- Lines the two slots, one each side of the disc, in which the ears of two brake pads slide at one end. It stops rattle.
- Datum: the slot's upper back corner (x towards the back, y up) and the disc's mid-plane.
- Slots: 13.5 mm high; corners R1.5 above, R3.8 below. The floor ends at about x -9; in front of it the iron drops to y -15.5.
- Legs: 10.5 to 30.5 mm from the mid-plane on both sides.
- Above the slot: a 4 mm tongue, front at x -5.5. Then a notch, its back sloping from (2.5, 6) to (-6, 16.5), and the leg's face at x -6.
- Pad ear: 12.3 mm high, pushed in along the disc's axis.
- Load: 6.2 kN a pad against the slot's back.
- Disc: radius 118, centre at (-62.5, -86.5). Nothing may touch it.
- Salt, heat. 200,000 a year.

Stainless spring strip, 0.4 mm thick, resists the salt and keeps its spring. It is formed in a progressive die.

- One clip serves both legs. Two 7 mm arms and a web join its halves outside the disc's rim, so the gap stays empty.
- The strip hooks round the tongue, then covers the slot's roof and back. The drag only squeezes it flat against the iron.
- Ear and two strip thicknesses take 13.1 mm of 13.5. The lower leg rises to a hump that the ear presses down by about 0.5 mm.
- An opening 13 mm wide leaves two springs of 3.25 mm under each hump, soft enough to let the pad slide. A ramp leads the ear in.
- A sprung claw grips each leg's outer face. Slits 5 mm long beside it lengthen the spring, to absorb scatter in the casting. The claw's tip ends 0.8 mm clear of the leg's face, so it rides over the slot's edge when the clip is pushed in. A lead-in of the same slope that reached 1.6 mm less far along the face would end 0.07 mm inside its plane and butt against that edge.
- Bends in the main strip have mid-line radii of 2.6 mm or more, as hard strip cracks when bent tightly along its grain.

CAD program (FreeCAD, mm):

```python
"""Pad clip."""

import math

import FreeCAD as App
import Part
from FreeCAD import Vector

DISC_T = 17
DISC_GAP = DISC_T + 4
LEG_T = 20
CLIP_T, CLIP_R, LEG_FACE = 0.4, 1.8, DISC_GAP / 2 + LEG_T
CLIP_HALF, LOOP_END = LEG_FACE - 0.5, (-4, 4)
WEB_Y, ARM_W = 22, 7  # two arms and a web join its halves over the disc's rim
HEEL, HUMP = (-0.2, -13.75), (-11, -12.25)  # drawn free: a 12.3 mm pad ear presses the hump 0.5 down, and the heel onto the slot's floor
CLIP_PATH = [(-7.5, 28), (-7.5, 16), (-0.9, 9.4), (-0.9, 5.3), (-9, 5.3), (-9, -0.2), (-0.2, -0.2), HEEL, HUMP, (-13.1, -13.6)]
CLIP_PATH_R = [3.7 if corner == HEEL else 2.6 for corner in CLIP_PATH[1:-1]]  # hard strip cracks at a tighter bend along its grain
OPENING_W, OPENING_Y, OPENING_X = 13, -9.4, -7.2  # it leaves two narrow springs to carry each hump
CLAW_PATH, CLAW_Y, CLAW_W = [(0, -0.5), (0, 1.6), (2.9, 1.6), (5.6, -0.8), (8.8, 1.0)], -3.4, 4  # drawn free, 0.6 into the leg; the tip clears its face by 0.8, to ride over the slot's edge
SLIT_W, SLIT_L = 0.6, 5  # they lengthen the claw's spring to take up the casting's scatter
TAB_PATH, TAB_X, TAB_W = [(0, -0.5), (0, 1.7), (2.8, 1.7)], -5.7, 2.4
RAMP_PATH, RAMP_AT, RAMP_W = [(0, -0.5), (0, 1.3), (1.4, 4.8)], 7.2, 2.6  # it leads the pad's ear up onto the hump


def strip(path, radii, thickness):
    """The section of a thin wall along a path with round corners."""
    points = [Vector(*point) for point in path]
    ways = [(b - a).normalize() for a, b in zip(points, points[1:])]

    # points of the middle line, each with its direction; a bend has a start, a middle and an end
    line = [(points[0], ways[0])]
    for corner, u, v, radius in zip(points[1:-1], ways, ways[1:], radii):
        half = u.getAngle(v) / 2
        reach = radius * math.tan(half)
        depth = radius * (1 / math.cos(half) - 1)
        line += [
            (corner - u * reach, u),
            (corner + (v - u).normalize() * depth, (u + v).normalize()),
            (corner + v * reach, v),
        ]
    line.append((points[-1], ways[-1]))

    left, right = [
        [Vector(p.x - side * way.y, p.y + side * way.x, 0) for p, way in line]
        for side in (thickness / 2, -thickness / 2)
    ]
    edges = []
    last = right[0]
    for side in (left, right[::-1]):
        edges.append(Part.LineSegment(last, side[0]).toShape())
        for i in range(1, len(side) - 1, 3):
            edges.append(Part.LineSegment(side[i - 1], side[i]).toShape())
            edges.append(Part.Arc(side[i], side[i + 1], side[i + 2]).toShape())
        edges.append(Part.LineSegment(side[-2], side[-1]).toShape())
        last = side[-1]
    return Part.Face(Part.Wire(edges))


def finger(path, foot, way, width):
    """A finger on the clip's edge. It begins at foot, is so wide along way, and bends to the left of it."""
    solid = strip(path, [CLIP_R] * (len(path) - 2), CLIP_T).extrude(Vector(0, 0, width))
    solid.Placement = App.Placement(
        foot + Vector(0, 0, LEG_FACE),
        App.Rotation(Vector(-way.y, way.x, 0), Vector(0, 0, 1), way, "ZXY"),
    )
    return solid


heel = Vector(*HEEL)
leg = (Vector(*HUMP) - heel).normalize()
ramp_foot = heel + leg * RAMP_AT

disc_space = Part.makeBox(50, 50, DISC_GAP, Vector(-25, WEB_Y - 50, -DISC_GAP / 2))
arm_spaces = [
    Part.makeBox(50, 50, LEG_T, Vector(x, y, DISC_GAP / 2 + ARM_W))
    for x, y in (LOOP_END, (LOOP_END[0] - 10, LOOP_END[1] + 4))
]
opening = Part.makeBox(
    10, 10, OPENING_W,
    Vector(OPENING_X, OPENING_Y - 10, (DISC_GAP / 2 + CLIP_HALF - OPENING_W) / 2),
)
slits = [
    Part.makeBox(2, SLIT_W, 2 * SLIT_L, Vector(-1, y, CLIP_HALF - SLIT_L))
    for y in (CLAW_Y, CLAW_Y - CLAW_W - SLIT_W)
]

half = strip(CLIP_PATH, CLIP_PATH_R, CLIP_T).extrude(Vector(0, 0, CLIP_HALF))
for space in [disc_space, *arm_spaces, opening, *slits]:
    half = half.cut(space)
half = half.fuse([
    finger(CLAW_PATH, Vector(-CLIP_T / 2, CLAW_Y, 0), Vector(0, -1, 0), CLAW_W),
    finger(TAB_PATH, Vector(TAB_X, -CLIP_T / 2, 0), Vector(1, 0, 0), TAB_W),
    finger(RAMP_PATH, ramp_foot, leg, RAMP_W),
])

result = half.fuse(half.mirror(Vector(0, 0, 0), Vector(0, 0, 1))).removeSplitter()
Part.show(result)
```
